A cage's spring tongue hooks over a post under an SFP+ plug. Pulling the plug's slider back must push that tongue down and off, and this part turns the one motion into the other.
- Datum: y from the nose, z up from the underside, x from the middle, in mm.
- Bearing: a groove across the floor, 1.6 wide, centred on y 43.2, z 0.85 to 2.45, to x ±3.7, closed above.
- Slider: arms at x ±5.2 to ±5.7 with notches 1.1 wide, open downward from z 6.4. They start centred on y 42.2 and move back 2.
- Side walls: at x ±5 up to z 4.6, and at x ±5.95 above that.
- Post: 2.6 wide, 0.65 deep, shoulder at y 45. Windows beside it open onto the tongue: x ±1.4 to ±2.7, y 42.6 to 46.3.
- At rest nothing stands below z 0; at full travel the tongue is clear of the post.
- The tongue resists with 5 N.
- 100,000 a year, from a tool without slides.

I choose a nickel-plated zinc die casting: an axle, two horns and two toes in one piece, which opens along a single line. The axle is 1.4 mm across, with 0.1 mm to spare before and behind it in the groove.

The horns are 4 mm long and carry 1.0 mm pins for the notches. A 2 mm pull then turns the part by 2 × asin(1/4) = 29 degrees, shared evenly about the upright so that the pins hardly rise.

The toes run at x 1.6 to 2.5 on each side, 0.3 mm clear of the post. At rest their round tips lie just inside the underside. Out of the cage, though, the axle can drop 0.15 mm to the groove's floor, and with the rest of the play the tips then hang up to 0.2 below the underside. Nothing presses them there, and the tongue lifts them back inside as the plug goes in, but it misses the brief, which allows nothing below z 0 at rest. Two things must change: the groove's floor rises by 0.1 to z 0.95, and the toes' -1.8 in the program becomes -1.68. The tips then stay 0.03 inside at worst, and at full travel still reach 0.72 below the underside with the play taken up. As drawn, they reach further: at full travel they stand 0.94 mm below it, and about 0.8 with the play taken up, against a post of 0.65.

There the tongue acts on a lever of 1.49 mm and the slider on 3.87, so 5 N on the toes asks for 1.9 N of pull before friction. With friction at 0.2, most of it from the toes rubbing along the tongue, that becomes about 3 N.

The model, in CadQuery:

```python
"""Release rocker. The slider draws its horns back, and its toes push the cage's tongue off the post.

The origin is the middle of the axle, which lies at y 43.2 and z 1.7 in the plug. The rocker is drawn at half stroke, with its horns upright.
"""

from math import acos, atan2, cos, hypot, sin
import cadquery as cq

INNER_X = 5.95
PLAY = 0.1
LEDGE_X = 5
AXLE_D = 1.4
HORN_X, HORN_L, PIN_D, PIN_X = (3.9, LEDGE_X - 1.5 * PLAY), 4, 1, INNER_X - PLAY
TOE_X, TOE, TOE_R = (1.6, 2.5), (2, -1.8), 0.4  # the toes lie flush at rest, and come out by 0.95 on both sides of the post


def limb(tip, radius, x):
    """An arm of the rocker over the range x, from its axle to a round tip at (y, z)."""
    heading = atan2(tip[1], tip[0])
    flank = acos((AXLE_D / 2 - radius) / hypot(*tip))

    def on_axle(turn):
        return AXLE_D / 2 * cos(heading + turn), AXLE_D / 2 * sin(heading + turn)

    def on_tip(turn):
        return tip[0] + radius * cos(heading + turn), tip[1] + radius * sin(heading + turn)

    return (
        cq.Workplane("YZ", origin=(x[0], 0, 0))
        .moveTo(*on_axle(-flank))
        .lineTo(*on_tip(-flank))
        .threePointArc(on_tip(0), on_tip(flank))
        .lineTo(*on_axle(flank))
        .close()
        .extrude(x[1] - x[0])
    )


pin = (
    cq.Workplane("YZ", origin=(HORN_X[1], 0, 0))
    .center(0, HORN_L)
    .circle(PIN_D / 2)
    .extrude(PIN_X - HORN_X[1])
)

rocker = (
    cq.Workplane("YZ")
    .circle(AXLE_D / 2)
    .extrude(HORN_X[1])
    .union(limb(TOE, TOE_R, TOE_X))
    .union(limb((0, HORN_L), PIN_D / 2, HORN_X))
    .union(pin)
    .mirror("YZ", union=True)
)

result = rocker
```
